This is the face to which users bolt tools on a 12 kg robot arm, one for each of 120 arms a year. It has to match ISO 9409-1-50-4-M6: four M6 threads on a 50 mm circle, a 6 mm pin hole on that circle, a 31.5 mm recess and a 63 mm rim. The face lies 10 mm in front of a handle hub, which has a 40 mm bore to centre in and a 4 mm pin on the 50 mm circle, a quarter turn from the tool's pin hole. Eight M4 screws, also on the 50 mm circle and 22.5° from the tool's pin hole, pass through to the wrist behind, and their heads may not touch the tool. A barrel with spring contacts, 10 mm across, comes through the centre to 4 mm below the face. Its circuit board hangs behind on two spacers with M3 studs 7 mm long, 26 mm apart across the centre, one of them midway between the tool's pin hole and the hub's pin.

The standard fixes the front and the hub fixes the back, so the work is to fit both into 10 mm. I turn the flange from 6061-T6, with rim, face and recess in one chucking so that they run true to each other, and anodise it against wear from changing tools.

The tool's screws and the hub's share the 50 mm circle. The eight M4 sit at odd multiples of 22.5°, between the M6 threads and the pin hole, and 2.75 mm of metal remains between their 8 mm counterbores and those holes. The counterbores are 5 mm deep: the heads lie 1 mm below the face, over 5 mm of metal. The M6 threads run through the full thickness.

The recess is 6 mm deep. Behind it a pilot of 39.96 mm enters the hub by 3 mm, which also thickens the recess floor to 7 mm. That gives the board's two M3 threads enough length, and guides the contact barrel in a 10 mm hole. The hub's pin has 0.02 mm of play here, so the flange comes off easily.

The model, in FreeCAD:

```python
"""Tool flange. Z points to the tool, and z = 0 lies in the wrist, 68 mm behind the tool face; X points to the tool's pin hole."""

import math
import FreeCAD as App
import Part
from FreeCAD import Vector

TOOL_FACE = 68  # z of the tool face
SLIP = 0.04  # off a pilot
PIN_SLIP = 0.02  # on the hole that takes a dowel's free end
CLEARANCE = {2: 2.4, 3: 3.4, 4: 4.5, 5: 5.5, 6: 6.6, 8: 9, 10: 11}
HEAD = {2: 3.8, 3: 5.5, 4: 7, 5: 8.5, 6: 10, 8: 13, 10: 16}  # ISO 4762
DRILL_POINT = 140
HUB_END = 58
HUB_ROOM = 40
HUB_PIN, HUB_PIN_ANGLES = (4, 10), (90, 270)  # toward the wrist, toward the tool
HUB_SCREW, HUB_SCREWS, HUB_SCREW_SEAT = (4, 50), 8, 5
ISO_RIM, ISO_RECESS, ISO_CIRCLE, ISO_PIN = 63, (31.5, 6), 50, 6  # ISO 9409-1-50-4-M6
HANDLE_BOARD_SCREW = (3, 6)
HANDLE_BOARD_PITCH = 26
CONTACT_D = 10
GRIPPER_SCREW = (6, 16)


def drilled(places, d, wall, seat=()):
    """Through holes, drilled down from their places. The seat is a counterbore: diameter, depth."""
    tools = []
    for place in places:
        tool = Part.makeCylinder(d / 2, wall + 2, place - Vector(0, 0, wall + 1))
        if seat:
            tool = tool.fuse(Part.makeCylinder(seat[0] / 2, seat[1] + 1, place - Vector(0, 0, seat[1])))
        tools.append(tool)
    return tools


def dowelled(places, dowel, play=0):
    """Blind holes for half a dowel, drilled up from their places."""
    r = (dowel[0] + play) / 2
    depth = dowel[1] / 2 + 1
    point = r / math.tan(math.radians(DRILL_POINT / 2))
    return [Part.makeCylinder(r, depth + 1, place - Vector(0, 0, 1)).fuse(
                Part.makeCone(r, 0, point, place + Vector(0, 0, depth)))
            for place in places]


def circle_of(d, count, z, first=None):
    """Places on a bolt circle, the first half a pitch from X."""
    first = 180 / count if first is None else first
    angles = [math.radians(first + k * 360 / count) for k in range(count)]
    return [Vector(d / 2 * math.cos(a), d / 2 * math.sin(a), z) for a in angles]


def half_section(*corners):
    """The face that a round piece is revolved from, through corners (diameter, z). A third value chamfers the corner."""
    points = [Vector(c[0] / 2, 0, c[1]) for c in corners]
    path = []
    for i, corner in enumerate(corners):
        p = points[i]
        if len(corner) > 2:
            for q in (points[i - 1], points[(i + 1) % len(points)]):
                path.append(p + (q - p).normalize() * corner[2])
        else:
            path.append(p)
    return Part.Face(Part.makePolygon(path + path[:1]))


def tool_flange_section():
    """ISO 9409-1-50-4-M6."""
    recess, deep = ISO_RECESS
    return half_section(
        (CONTACT_D, HUB_END - 3, 0.5),
        (HUB_ROOM - SLIP, HUB_END - 3, 0.4),
        (HUB_ROOM - SLIP, HUB_END),
        (ISO_RIM - 0.02, HUB_END, 0.3),
        (ISO_RIM - 0.02, TOOL_FACE, 0.5),
        (recess, TOOL_FACE, 0.4),
        (recess, TOOL_FACE - deep),
        (CONTACT_D, TOOL_FACE - deep, 0.5),
    )


def tool_flange_holes():
    thick = TOOL_FACE - HUB_END
    hub_pin = circle_of(ISO_CIRCLE, 1, HUB_END, HUB_PIN_ANGLES[1])
    hub_screws = circle_of(ISO_CIRCLE, HUB_SCREWS, TOOL_FACE)
    iso_screws = circle_of(ISO_CIRCLE, 4, TOOL_FACE, first=45)
    iso_pin = Vector(ISO_CIRCLE / 2, 0, TOOL_FACE)
    handle_board = circle_of(HANDLE_BOARD_PITCH, 2, TOOL_FACE - ISO_RECESS[1], first=-45)
    return (
        dowelled(hub_pin, HUB_PIN, PIN_SLIP)
        + drilled(hub_screws, CLEARANCE[HUB_SCREW[0]], thick, seat=(HEAD[HUB_SCREW[0]] + 1, HUB_SCREW_SEAT))
        + drilled(iso_screws, GRIPPER_SCREW[0], thick)
        + drilled([iso_pin], ISO_PIN, thick)
        + drilled(handle_board, HANDLE_BOARD_SCREW[0], thick - ISO_RECESS[1] + 3)
    )


flange = tool_flange_section().revolve(Vector(0, 0, 0), Vector(0, 0, 1), 360)
result = flange.cut(tool_flange_holes())
Part.show(result)
```
